Please design the open hull of a toy helicopter; we need 20,000 a year. Datum: middle of the underside, x toward the tail.

System grooves are 4 mm round, centred 2.2 under the face, mouth 3; shallow ones stop at 2.4. Neighbours' studs are 4.08 wide and 2.3 high. At the front face, x = −30, studs slide in from the sides to y = ±7.5, z = 7.5. At the rear face, x = 30, two feet of the same section, 9.5 long, slide in at that height until they meet at y = 0. Leg studs come from below to x = 7.5, y = ±7.5. The seat, 24.6 wide, has a stud that ends at x = 7.5, y = 0; it drops in up to 5 further back and slides forward. The side faces, y = ±15, take studs that slide upright in shallow grooves at x = −7.5.

4 mm axles cross both sides at z = 7.5, x = −22.5, −2 and 22.5, and at x = −2, z = 17.2, where the pilot's arms pass above 21. The rear feet can pull with 25 N each. Sunny window sills, 60 °C.

The studs need tough, thin lips, so this is PA6, injection moulded. The hull is 60 × 30 × 15 mm with 1.5 mm walls.

A round groove is 4.2 deep, so a ridge 5.3 thick stands behind each end groove and leaves 1.1 mm. It is cored from below. A rear foot's 25 N shears two lips 0.88 thick over about 8 mm: 1.8 MPa.

The middle of the floor is 2.4 thick, exactly a shallow groove's depth, so the slots go right through it. The leg slots narrow downward and the seat's slot narrows upward. Each is drawn straight, without a slide. Square 4.4 mm openings let the studs in, at x = 0 for the legs and x = 12 for the seat.

Two side slides form the side faces, their axle holes and the end grooves. The upper axle holes sit in eyelets that rise to 20.6, below the pilot's arms.

The model, in build123d:

```python
"""Tray."""

from functools import cache
from build123d import *

GRID = 15
HALF = GRID / 2
EDGE = 0.25  # radius on a block's edges
AXLE = 4  # the system's axle: grooves and holes have this size
GROOVE_SINK = 2.2  # middle of a round groove under the face
GROOVE_MOUTH = 3
FLAT_DEPTH = 2.4  # a flat groove is a round one, cut off at this depth
GROOVE_GRIP = 9.5  # a groove is parallel so far from its core's tip, and opens out beyond
GROOVE_FLARE = 0.05  # in width
ENTRY = 0.6  # length of the lead-in at each open end of a groove
WALL = 1.5
DRAFT = 0.6
LEAD = 0.3  # lead-in chamfers
TRAY_L, TRAY_W = 4 * GRID, 2 * GRID
FLOOR_BAND = 22  # width of the thicker floor that holds the slots
RIDGE = 5.3  # wall round each end groove
RIDGE_H = 10.6
RIDGE_CORING = 4
SIDE_GROOVE_X = -HALF
SIDE_BOSS = (6.2, 3.6)
EYE_X, EYE_Z, EYE_R = -2, 17.2, 3.4
TRAY_HOLES_X = (-1.5 * GRID, EYE_X, 1.5 * GRID)
KEYHOLE = 4.4  # studs enter the floor's slots here
LEG_SLOT_L = 44
SEAT_SLOT_L = 14
SEAT_SLIDE = 4.5  # from the keyhole to the seat's place
SEAT_X = -1.5 * GRID  # the seat's stud, measured from the rear face
X, Y, Z = Vector(1, 0, 0), Vector(0, 1, 0), Vector(0, 0, 1)
SIDES = (-1, 1)
LOW = (Align.CENTER, Align.CENTER, Align.MIN)
HIGH = (Align.CENTER, Align.CENTER, Align.MAX)


def groove_section(flat, flare=0, lead=0):
    """A groove's section, sunk under y = 0."""
    wider = flare + 2 * lead
    with BuildSketch() as section:
        with Locations((0, -GROOVE_SINK)):
            Circle((AXLE + wider) / 2)
            if flat:
                Rectangle(2 * AXLE, AXLE, align=(Align.CENTER, Align.MAX), mode=Mode.SUBTRACT)
                Rectangle(AXLE + wider, FLAT_DEPTH - GROOVE_SINK + flare / 2, align=(Align.CENTER, Align.MAX))
        Rectangle(GROOVE_MOUTH + wider, GROOVE_SINK, align=(Align.CENTER, Align.MAX))
        Rectangle(2 * AXLE, AXLE, align=(Align.CENTER, Align.MIN), mode=Mode.SUBTRACT)
    return section.sketch


@cache
def half_groove(length, flat=False):
    """The room of a groove under z = 0, from x = 0 to its lead-in at length."""
    parallel = min(length - ENTRY, GROOVE_GRIP)
    flare = (length - ENTRY - parallel) * GROOVE_FLARE
    stations = [(parallel, 0), *([(length - ENTRY, flare)] if flare else []), (length, flare, LEAD)]
    with BuildPart() as room:
        extrude(Plane.YZ * groove_section(flat), parallel, dir=(1, 0, 0))
        loft([Plane.YZ.offset(x) * groove_section(flat, *sizes) for x, *sizes in stations], ruled=True)
    return room.part


@cache
def groove(length, flat=False):
    """The room of a whole groove along x, centred."""
    with BuildPart() as room:
        with PolarLocations(0, 2):
            add(half_groove(length / 2, flat))
    return room.part


def blank(length, width, height, align=Align.CENTER):
    """A block with its edges eased."""
    with BuildPart() as block:
        Box(length, width, height, align=align)
        fillet(block.edges(), EDGE)
    return block.part


def lay(origin, along, out):
    """The place whose x runs along, and whose z looks out."""
    return Plane(origin, x_dir=along, z_dir=out).location


def countersink(d, size=LEAD):
    """The lead-in of a hole that goes down from z = 0."""
    with BuildPart() as room:
        Cone(d / 2, d / 2 + size, size, align=HIGH)
    return room.part


TRAY_END_GROOVES = [lay((end * TRAY_L / 2, 0, HALF), Y, end * X) for end in SIDES]
TRAY_SIDE_GROOVES = [lay((SIDE_GROOVE_X, side * TRAY_W / 2, HALF), Z, side * Y) for side in SIDES]
SEAT_KEYHOLE_X = SEAT_X + TRAY_L / 2 + SEAT_SLIDE


def seat_slot():
    """The slot for the seat's stud, through the middle of the tray's floor."""
    with BuildPart() as room:
        extrude(Plane((SEAT_KEYHOLE_X, 0, FLAT_DEPTH), x_dir=Y, z_dir=X) * groove_section(True), SEAT_SLOT_L, dir=-X)
        with Locations((SEAT_KEYHOLE_X, 0, 0)):
            Box(KEYHOLE, KEYHOLE, FLAT_DEPTH, align=LOW)
    return room.part


def tray_inside():
    """The room in the tray, with the slots for the legs' studs through its floor."""
    with BuildPart() as inside:
        with BuildSketch(Plane.XY.offset(GRID)):
            Rectangle(TRAY_L - 2 * WALL, TRAY_W - 2 * WALL)
            with Locations((SIDE_GROOVE_X, 0)), GridLocations(0, TRAY_W, 1, 2):
                Rectangle(SIDE_BOSS[0], 2 * SIDE_BOSS[1], mode=Mode.SUBTRACT)
        extrude(amount=WALL - GRID, taper=DRAFT)
        Box(TRAY_L, FLOOR_BAND, FLAT_DEPTH, align=LOW, mode=Mode.SUBTRACT)
        with BuildSketch(Plane.XZ):  # ridges behind the end grooves
            with GridLocations(TRAY_L, 0, 2, 1):
                RectangleRounded(2 * RIDGE, 2 * RIDGE_H, RIDGE_H - HALF)
        extrude(amount=TRAY_W / 2, both=True, mode=Mode.SUBTRACT)
        with BuildSketch(Plane.YZ):
            with GridLocations(GRID, 0, 2, 1):
                add(groove_section(True), rotation=180)
        extrude(amount=LEG_SLOT_L / 2, both=True)
        with GridLocations(0, GRID, 1, 2):
            Box(KEYHOLE, KEYHOLE, FLAT_DEPTH, align=LOW)
    return inside.part


def tray_holes(side):
    """The axle holes in one side wall and its eyelet."""
    holes = [*[(x, HALF) for x in TRAY_HOLES_X], (EYE_X, EYE_Z)]
    with BuildPart() as room:
        with Locations(*[lay((x, side * TRAY_W / 2, z), X, side * Y) for x, z in holes]):
            Cylinder(AXLE / 2, WALL + LEAD, align=HIGH)
            add(countersink(AXLE, EDGE))
    return room.part


with BuildPart() as tray:
    add(blank(TRAY_L, TRAY_W, GRID, LOW))
    for side in SIDES:  # eyelets
        with BuildSketch(Plane.XZ.offset(side * (TRAY_W - WALL) / 2)):
            with Locations((EYE_X, EYE_Z)):
                Circle(EYE_R)
                Trapezoid(2 * EYE_R + 0.2, EYE_R, 88, align=(Align.CENTER, Align.MAX))
        extrude(amount=WALL / 2, both=True)
    add(tray_inside(), mode=Mode.SUBTRACT)
    add([tray_holes(side) for side in SIDES], mode=Mode.SUBTRACT)
    with Locations(*TRAY_END_GROOVES):
        add(groove(TRAY_W), mode=Mode.SUBTRACT)
    with Locations(*TRAY_SIDE_GROOVES):
        add(groove(GRID, True), mode=Mode.SUBTRACT)
    with GridLocations(TRAY_L - RIDGE, 0, 2, 1):  # corings under the end grooves
        Box(RIDGE - 2 * WALL, TRAY_W - 3 * WALL, RIDGE_CORING, align=LOW, mode=Mode.SUBTRACT)
    add(seat_slot(), mode=Mode.SUBTRACT)

result = tray.part
```
